Each motor of a target drone is carried by one of these, which is meant to be shot off and replaced outdoors with a hex key. One type must fit all four places. Datum: the core's flat face, x = 0; the motor's mounting face, z = 0.
- The core's face runs down to z = -28, with M3 threads at y = ±7, z = -17.5. Its 3.2 mm wall has a rim notch 44 mm wide with its floor at z = -3; the middle 23.6 mm is taken.
- Motor axis at x = 75. Four M3 threads on a 16 mm circle, at 45°, screwed from below.
- Thrust is 15 N upward. Hover is 159 turns a second; avoid resonance there.
- An antenna's soft 3.5 mm stem, with a 5 x 1 mm collar at x = 4, snaps in from below at z = -17.6. Its 1.1 mm lead climbs the core's face to y = 7.2, z = -2.2.
- 1,200 a year, plus spares; no moulds.

Cheap, stiff and without a mould means printing, in carbon-fibre-filled ASA. The flat top lies on the bed, so layers and fibres run along the arm.

The root, 63 x 28 mm, tapers to a neck of 14.2 x 5.9 mm. There, 15 N at 25 mm makes about 5 MPa. I estimate the lowest modes with a motor at 120 and 215 Hz, either side of hover; to be tested.

Thrust pulls each root screw with 15 x 75 / 17.5 / 2 = 32 N. Two tongues in the rim notch locate the root. A triangular window behind it opens the screw heads to a key passing under the neck. All six screw holes have 5 mm seats, bored 4.15 mm for pressed-in 4.2 mm steel limiters, so the plastic isn't crushed.

A slot with a 2.7 mm throat grips the antenna's stem, a groove holds its collar, and another takes the lead. Every arm has them, so any spare fits.

The model, in CadQuery:

```python
"""Arm."""

import math

import cadquery as cq

CORE = 76.2
CORE_WALL = 3.2
RIM_NOTCH_W, RIM_NOTCH_DEPTH = 44, 4  # seat of an arm's tongues and of the wire guard between them
ARM_REACH, ARM_DEPTH, ARM_ROOT_W, ARM_DROP = 75, 28, 63, 1
PAD_R, PAD_T, PAD_BLEND, PAD_RELIEF = 12.2, 5.5, 100, 7
ARM_FLANK = [(0, 32.3), (7, 25.7), (12, 21.6), (22, 15.1), (32, 10.5), (42, 7.8), (50, 7.1), (57, 7.9), (64, 9.8)]  # x, half width
ARM_BELLY = [(0, -ARM_DEPTH), (7, -24.3), (13, -19.3), (19, -15.1), (25, -11.8), (32, -9.1), (40, -7.2), (50, -5.9), (61, -PAD_T)]  # x, z
WINDOW_FROM, WINDOW_TO, WINDOW_W, WINDOW_R = 8.5, 42, 26, 1.8
BELLY_FILLET, WINDOW_FILLET, TOP_CHAMFER, TONGUE_CHAMFER = 1.5, 1, 0.9, 0.6
ARM_SCREWS = [(-7, -17.5), (7, -17.5)]  # y, z; a driver reaches them below the neck
TONGUE_GAP, TONGUE_PLAY = 24, 0.2
SEAT_T = 5  # plastic under each screw's head, printed within 0.25
LIMITER_D = 4.2
LIMITER_FIT = 0.05
ARM_COUNTERBORE = 7.4
PAD_SPOT_D = 6.2
STEM_Z = -17.6
STEM_FROM = 4
STEM_SEAT = 3.2
STEM_THROAT = 2.6
STEM_COLLAR_D, STEM_COLLAR_L, STEM_COLLAR_PLAY = 5, 1, 0.2  # a collar on its end lies in a groove, against a pull
COAX_GROOVE = 1.8
COAX_ENTRY = (7.2, -2.2)
MOTOR_PCD = 16

angle = math.radians(PAD_BLEND)
blend = cq.Vector(ARM_REACH + PAD_R * math.cos(angle), PAD_R * math.sin(angle))
nose = ARM_REACH + PAD_R

flank = cq.Edge.makeSpline(
    [cq.Vector(*p) for p in ARM_FLANK] + [blend],
    tangents=[cq.Vector(1, -1), cq.Vector(math.sin(angle), -math.cos(angle))],
)
outline = cq.Wire.assembleEdges([
    flank,
    cq.Edge.makeThreePointArc(blend, cq.Vector(nose, 0), cq.Vector(blend.x, -blend.y)),
    flank.mirror("XZ"),
    cq.Edge.makeLine(cq.Vector(0, -ARM_FLANK[0][1]), cq.Vector(*ARM_FLANK[0])),
])
arm = cq.Workplane("XY").newObject([outline]).toPending().extrude(-ARM_DEPTH - 1)
belly = (
    cq.Workplane("XZ")
    .spline(ARM_BELLY, tangents=[(1, 0.15), (1, 0)])
    .lineTo(nose + 1, -PAD_T)
    .lineTo(nose + 1, -2 * ARM_DEPTH)
    .lineTo(0, -2 * ARM_DEPTH)
    .close()
    .extrude(CORE, both=True)
)
arm = arm.cut(belly)
arm = (
    arm.edges()
    .filter(lambda e: e.Center().x > 1 and max(e.startPoint().z, e.endPoint().z) < -1)
    .fillet(BELLY_FILLET)
)

window = (
    cq.Workplane("XY")
    .polyline([(WINDOW_FROM, -WINDOW_W / 2), (WINDOW_TO, 0), (WINDOW_FROM, WINDOW_W / 2)])
    .close()
    .extrude(-ARM_DEPTH)
    .edges("|Z")
    .fillet(WINDOW_R)
)
arm = arm.cut(window)
arm = arm.edges(
    cq.selectors.BoxSelector(
        (WINDOW_FROM - 1, -WINDOW_W / 2 - 1, -ARM_DEPTH),
        (WINDOW_TO + 1, WINDOW_W / 2 + 1, -1),
        boundingbox=True,
    )
).fillet(WINDOW_FILLET)
arm = arm.faces(">Z").edges().filter(lambda e: e.Center().x > 1).chamfer(TOP_CHAMFER)
arm = arm.intersect(cq.Workplane("XY").box(3 * nose, ARM_ROOT_W, 3 * ARM_DEPTH))

tongue_h = RIM_NOTCH_DEPTH - ARM_DROP - TONGUE_PLAY
tongues = (
    cq.Workplane("XY", origin=(TONGUE_PLAY - CORE_WALL, 0, -tongue_h))
    .box(CORE_WALL - TONGUE_PLAY, RIM_NOTCH_W - 2 * TONGUE_PLAY, tongue_h, centered=(False, True, False))
    .cut(cq.Workplane("XY").box(4 * CORE_WALL, TONGUE_GAP, 4 * CORE_WALL))
    .edges("|Z and <X")
    .chamfer(TONGUE_CHAMFER)
)
arm = arm.union(tongues)

relief = cq.Workplane("XY", origin=(ARM_REACH, 0, 0)).circle(PAD_RELIEF / 2).extrude(-ARM_DEPTH)
motor_holes = (
    cq.Workplane("XY", origin=(ARM_REACH, 0, 0))
    .polarArray(MOTOR_PCD / 2, 45, 360, 4)
    .circle((LIMITER_D - LIMITER_FIT) / 2)
    .extrude(-ARM_DEPTH)
)
spots = (
    cq.Workplane("XY", origin=(ARM_REACH, 0, -SEAT_T))
    .polarArray(MOTOR_PCD / 2, 45, 360, 4)
    .circle(PAD_SPOT_D / 2)
    .extrude(-PAD_T)
)
arm = arm.cut(relief).cut(motor_holes).cut(spots)

for d, start in ((LIMITER_D - LIMITER_FIT, 0), (ARM_COUNTERBORE, SEAT_T)):
    arm = arm.cut(
        cq.Workplane("YZ")
        .workplane(offset=start)
        .pushPoints(ARM_SCREWS)
        .circle(d / 2)
        .extrude(WINDOW_FROM + 1 - start)
    )

stem_seat = cq.Workplane("YZ").center(0, STEM_Z).circle(STEM_SEAT / 2).extrude(WINDOW_FROM + 1)
throat_h = ARM_DEPTH + STEM_Z + 1
throat_bottom = STEM_THROAT / 2 + 1
throat_top = throat_bottom - throat_h / math.tan(math.radians(85))
stem_throat = (
    cq.Workplane("YZ")
    .polyline([
        (-throat_bottom, STEM_Z - throat_h),
        (throat_bottom, STEM_Z - throat_h),
        (throat_top, STEM_Z),
        (-throat_top, STEM_Z),
    ])
    .close()
    .extrude(WINDOW_FROM + 1)
)
collar_d = STEM_COLLAR_D + 2 * STEM_COLLAR_PLAY
collar_groove = (
    cq.Workplane("YZ")
    .workplane(offset=STEM_FROM - STEM_COLLAR_PLAY)
    .center(0, -ARM_DEPTH)
    .slot2D(2 * (ARM_DEPTH + STEM_Z) + collar_d, collar_d, 90)
    .extrude(STEM_COLLAR_L + 2 * STEM_COLLAR_PLAY)
)
coax_y, coax_z = COAX_ENTRY[0], COAX_ENTRY[1] - STEM_Z
coax_groove = (
    cq.Workplane("YZ")
    .center(COAX_ENTRY[0] / 2, (STEM_Z + COAX_ENTRY[1]) / 2)
    .slot2D(math.hypot(coax_y, coax_z) + COAX_GROOVE, COAX_GROOVE, math.degrees(math.atan2(coax_z, coax_y)))
    .extrude(STEM_FROM)
)
arm = arm.cut(stem_seat).cut(stem_throat).cut(collar_groove).cut(coax_groove)

result = arm
```
